Two raised fins decorate the back of a toy robot, one on each wing of its pack, and when the robot folds they become the highest points of its roof, so a fin may stand no more than 15 mm proud. Each sits on a flat, 2 mm thick plate with two 3.1 mm holes 30 mm apart along its length; the lower hole is 24 mm above the plate's end, and the pack's body begins 11.5 mm to one side of the line of holes, and the flat ends at a bevel 7.5 mm to the other. They are handled and knocked in play, and the yearly need is 120,000.

As the robot's highest point when folded, the fin takes the first knock, so it is low and round: 10 mm high at its crest, falling away toward the tip, with a blunt tail 8.8 mm high. It is 85 mm long, and at most 9 mm to each side of the holes, which clears the pack's body; on the other side the ledge round the base hangs up to 1.5 mm over the plate's bevel. The tail is 7.5 mm to each side, so that its sides stand on the flat.

It is injection moulded in ABS with the colour in the plastic, so scratches don't show as they would in paint. Crest and tail are hollowed to a wall of about 1.8 mm to prevent sink marks, and the ledge round the base is 1.8 mm high for the same reason. A tail 9.6 mm to each side, with no hollow but the crest's, would have sides 4.4 mm thick. Solid pegs would meet the roof 3.1 mm thick and show through it, so each peg is a cross of two blades over its whole length, 0.8 mm thick at the tip and, with their draft, 1 mm at the roof. The ledge's two rear corners, which stick out 1.3 mm beside the tail, are rounded to 2 mm.

Two 2.95 mm pegs fit the holes and are 2 mm long, so they end flush with the plate's inner face. Inside the hollow they run on up to the roof and prop it. The fin is symmetrical about its length, so left and right share a mould. It is cemented down on its flat base.

CAD program (CadQuery, mm):

```python
"""Fin cover."""

import math
import cadquery as cq

DRAFT = 1  # degrees, on walls
PIN_DRAFT = 0.6
PEG_D, PEG_BLADE = 3, 0.8  # a peg's crossed blades are so thick at its tip, and 1 at the roof
FIN = [(0, -7, 7, -6, 6, 3.5, 0), (12, -7.2, 7.2, -8.5, 8.5, 3.5, 0),
       (35, -7.4, 7.4, -10, 10, 3.5, 0), (60, -7, 7, -8, 8, 3.5, 0), (83, -5.6, 5.6, -4.5, 4.5, 3.5, 0)]
FIN_BASE, FIN_BASE_H = [(2, 8.8, 2), (45, 9, 200), (78, 7.6, 3), (84, 4, 2)], 1.8  # half of its plan
FIN_PEGS = (22, 52)


def lean(depth, degrees=DRAFT):
    """How far a drafted wall leans over that depth."""
    return abs(depth) * math.tan(math.radians(degrees))


def stack(outline, *levels):
    """A solid up through levels (h, inset) of one outline."""
    body = cq.Workplane("XY")
    for (h0, inset0), (h1, inset1) in zip(levels, levels[1:]):
        wire = outline.offset2D(-inset0)[0] if inset0 else outline
        taper = math.degrees(math.atan2(inset1 - inset0, h1 - h0))
        body = body.newObject([wire.moved(cq.Location((0, 0, h0)))]).toPending().extrude(h1 - h0, taper=taper)
    return body


def section(x, y0, y1, z1, n, mid, slope):
    """Half an outline across X at x: y0 to y1 wide at height mid, reaching z1. n: 2 an ellipse, 3 full."""
    y, half, high = (y0 + y1) / 2, (y1 - y0) / 2, z1 - mid
    slant = min(slope * abs(high), 0.6 * half)
    turns = [k * math.pi / 200 for k in range(201)]
    rise = [abs(math.sin(t)) ** (2 / n) if 0 < k < 200 else 0 for k, t in enumerate(turns)]
    fine = [cq.Vector(x, y + (half - slant * r) * math.copysign(abs(math.cos(t)) ** (2 / n), math.cos(t)), mid + high * r)
            for t, r in zip(turns, rise)]
    run = [0]
    for a, b in zip(fine, fine[1:]):
        run.append(run[-1] + (b - a).Length)
    points = [fine[0]]
    for k in range(1, 12):
        s = run[-1] * k / 12
        i = max(j for j, length in enumerate(run) if length <= s)
        points.append(fine[i] + (fine[i + 1] - fine[i]) * ((s - run[i]) / (run[i + 1] - run[i])))
    points.append(fine[-1])
    ways = [cq.Vector(0, -slant, way * high).normalized() * (run[-1] / 12) for way in (1, -1)]
    return cq.Wire.assembleEdges([
        cq.Edge.makeSpline(points, tangents=ways, parameters=list(range(13)), scale=False),
        cq.Edge.makeLine(cq.Vector(x, y0, mid), cq.Vector(x, y1, mid)),
    ])


def even(rows, count=18):
    """Rows at even steps, on curves that pass through the given ones and never overshoot them."""
    steps = [math.hypot(b[0] - a[0], max(abs(v - u) for u, v in zip(a[1:5], b[1:5]))) for a, b in zip(rows, rows[1:])]
    rates = [[(v - u) / h for u, v in zip(a, b)] for a, b, h in zip(rows, rows[1:], steps)]
    slopes = [rates[0], *([2 * p * q / (p + q) if p * q > 0 else 0 for p, q in zip(a, b)] for a, b in zip(rates, rates[1:])), rates[-1]]
    out = []
    for i in range(count):
        s, k = i * sum(steps) / (count - 1), 0
        while k < len(steps) - 1 and s > steps[k]:
            s, k = s - steps[k], k + 1
        t, h = s / steps[k], steps[k]
        out.append([(1 + 2 * t) * (1 - t) ** 2 * a + t * (1 - t) ** 2 * h * p + t * t * (3 - 2 * t) * b + t * t * (t - 1) * h * q
                    for a, b, p, q in zip(rows[k], rows[k + 1], slopes[k], slopes[k + 1])])
    return out


def sculpted(rows, dome, inset=0.0, past=0.0):
    """Half a smooth body along X through rows (x, y0, y1, z0, z1, n, mid), domed over that depth at its last row; its flat face lies past beyond mid."""
    rate = lambda k, i: (rows[min(k + 1, len(rows) - 1)][i] - rows[max(k - 1, 0)][i]) / (rows[min(k + 1, len(rows) - 1)][0] - rows[max(k - 1, 0)][0])
    *shank, (x, y0, y1, z0, z1, n, mid) = [(r[0], *(r[i] + inset * math.hypot(1, rate(k, i)) * (1 if i % 2 else -1) for i in range(1, 5)), *r[5:])
                                           for k, r in enumerate(rows)]
    y = (y0 + y1) / 2
    cap = [(x - dome + (dome - inset) * math.sqrt(1 - f * f), y + (y0 - y) * f, y + (y1 - y) * f, mid + (z0 - mid) * f, mid + (z1 - mid) * f, n, mid)
           for f in (1, 0.99, 0.97, 0.93, 0.87, 0.8, 0.7, 0.6, 0.5, 0.4, 0.3, 0.2, 0.12)]
    wires = [section(x, y0, y1, z1, n, mid - past, lean(1, 2)) for x, y0, y1, z0, z1, n, mid in even([*shank, *cap])]
    return cq.Workplane(obj=cq.Solid.makeLoft(wires))


def make_fin_cover():
    """Along x, which points up the robot's back, from 2 mm above the plate's end; the tail starts at x = -1, and the plate's outer face is z = 0."""
    base = cq.Wire.makePolygon(
        [cq.Vector(x, -y, 0) for x, y, r in FIN_BASE] + [cq.Vector(x, y, 0) for x, y, r in FIN_BASE[::-1]], close=True)
    for x, y, r in FIN_BASE:
        base = base.fillet2D(r, [v for v in base.Vertices() if abs(v.X - x) < 1e-6])
    tail = cq.Wire.makePolygon([cq.Vector(x, y, 0) for x, y in ((-1, -7.5), (7, -7.5), (7, 7.5), (-1, 7.5))], close=True)

    bevel = 0.8
    top = lean(FIN_BASE_H - bevel)
    fin = (
        sculpted(FIN, 7)
        .union(stack(base, (0, 0), (FIN_BASE_H - bevel, top), (FIN_BASE_H, top + bevel)))
        .union(stack(tail, (0, 0), (5, 0.3), (8.8, 2.2)))
    )

    # crest and tail, to one wall
    room = sculpted(FIN, 7, 1.8, 0.5).intersect(
        cq.Workplane("XY", origin=(1.6, 0, -1)).box(88.4, 40, 21, centered=(False, True, False)))
    fin = fin.cut(room).cut(stack(tail, (-1, 1.8), (4.5, 2.1), (7, 3.3)))

    # pegs, rooted in the roof
    grow = lean(10.2, PIN_DRAFT)
    long, thick = PEG_D - 0.05 + 2 * grow, PEG_BLADE + 2 * grow
    for x in FIN_PEGS:
        for a, b in ((long, thick), (thick, long)):
            blade = cq.Sketch().rect(a, b).vertices().fillet(0.3 + grow)
            fin = fin.union(cq.Workplane("XY", origin=(x, 0, 8.2)).placeSketch(blade).extrude(-10.2, taper=PIN_DRAFT))
    return fin


result = make_fin_cover()
```
